Two of these turn a shell mill on its holder, so 10,000 are needed a year. Each sits in a radial slot in the holder's hardened face, 9.6 mm wide and 4.6 mm deep, with 0.5 mm radii along the floor. The slot has a flat inner end 18.5 mm from the axis, with relieved corners, and is open at the rim, 30 mm out. In its floor, 24 mm from the axis, is an M4 thread 4.85 mm deep for an M4 x 10 socket cap screw, head 7 x 4 mm. The cutter's own slot, 9.53 mm wide, reaches 5.5 mm in front of the holder's face. Cutting pushes one flank with up to 4.2 kN, in coolant, at up to 15,000 rpm. A bruised one is swapped in the user's shop.

Both flanks carry the load and set the fit, so they are ground to 9.50 mm after hardening. That leaves 0.1 mm of play in the holder and 0.03 mm in the cutter. The rest is milled from square bar in 42CrMo4. At 45 HRC it is softer than the holder's face and bruises first.

The length of 11 mm fills the slot from its inner end to 0.5 mm short of the rim. The height of 9.5 mm stands 4.9 mm proud, 0.6 mm clear of the cutter's slot floor. Chamfers of 0.6 mm on all outer edges clear the 0.5 mm floor radii.

A counterbore 7.8 mm across and 4.3 mm deep sinks the screw head by 0.3 mm and leaves 4.8 mm of screw for the thread. It also leaves only 0.85 mm of wall beside each flank, the key's weak spot. The section there is 56 mm², so the full 4.2 kN makes about 75 MPa of shear.

The part in build123d (millimetres):

```python
"""Drive key, standing on the slot's floor at z = 0, with z along its screw's axis and y toward the rim."""

from build123d import *

KEY_W = 9.5
KEY_L = 11
KEY_H = 9.5
KEY_CHAMFER = 0.6
KEY_HOLE, KEY_BORE, KEY_BORE_DEPTH = 4.5, 7.8, 4.3

with BuildPart() as key:
    with BuildSketch() as plan:
        Rectangle(KEY_W, KEY_L)
        chamfer(plan.vertices(), KEY_CHAMFER)
    extrude(amount=KEY_H)
    chamfer(key.edges().filter_by(Plane.XY), KEY_CHAMFER)
    with Locations((0, 0, KEY_H)):
        CounterBoreHole(KEY_HOLE / 2, KEY_BORE / 2, KEY_BORE_DEPTH)

result = key.part
```
